Behind the motor of a small finger link, the 15.1 mm bore of the two-part housing runs on for 3.2 mm and then opens to the outside. The piece for this space closes the bore, keeps the motor from sliding back out of its coupling, and lines up the two housing halves.

The motor's encoder stands in the same space. It is 8 mm across, reaches 2.3 mm back from the motor's rear face, and is square on its lower side, where six wires leave. Two M1.6 screws that clamp the halves cross the bore at right angles to the split, 5.9 mm to each side of the axis and 1.65 mm behind the motor. The piece is lowered in from above with the motor in place. 200 a year, indoor use.

Since the piece aligns the halves, its rim is the part that matters. It is turned from 7075-T6 to 15.07 mm and then anodised: a coat 0.01 mm thick grows outward by half of that on each side and brings the rim to 15.08 mm, 0.02 mm under the bore. A length of 3.1 mm leaves 0.1 mm behind the motor, so the cap limits its travel without clamping it.

The encoder gets a pocket 8.4 mm wide and 2.4 mm deep, which leaves a 0.7 mm floor to close the bore. The pocket is round at the top and open below, so the cap drops over the encoder and the wires go straight down.

The clamping screws pass through two 1.7 mm cross holes in the solid parts beside the pocket, with 0.85 mm of wall toward it and 0.7 mm toward each face. They hold the cap in place, so it needs no fastening of its own.

CAD program (CadQuery, mm):

```python
"""End cap. z = 0 is the face toward the motor, 0.1 mm behind it; z runs out along the bore, and -y is down."""

import cadquery as cq

GAP = 0.1  # between what moves and what stands
SEAT_OVER = 0.005  # a quarter of the cap's play in the bore
EDGE = 0.15
MOTOR_D = 15
ENCODER_D, ENCODER_L = 8, 2.3
SADDLE_D = MOTOR_D + GAP  # the housing's bore, where the motor floats in heat-conducting paste
CAP_D, CAP_L = SADDLE_D - 4 * SEAT_OVER, 3.1
CAP_ROOM_W, CAP_ROOM_L = ENCODER_D + 4 * GAP, ENCODER_L + GAP  # open below, to drop over the encoder
CAP_HOLE_Y = 5.9
CLEAR_D = 1.7

room = (
    cq.Workplane("XY")
    .center(0, -CAP_D / 2)
    .slot2D(CAP_D + CAP_ROOM_W, CAP_ROOM_W, 90)
    .extrude(CAP_ROOM_L)
)
holes = (
    cq.Workplane("XZ")
    .pushPoints([(side * CAP_HOLE_Y, CAP_L / 2) for side in (-1, 1)])
    .circle(CLEAR_D / 2)
    .extrude(CAP_D, both=True)
)
cap = (
    cq.Workplane("XY")
    .circle(CAP_D / 2)
    .extrude(CAP_L)
    .faces("<Z")
    .edges()
    .chamfer(EDGE)
    .cut(room)
    .cut(holes)
)

result = cap
```
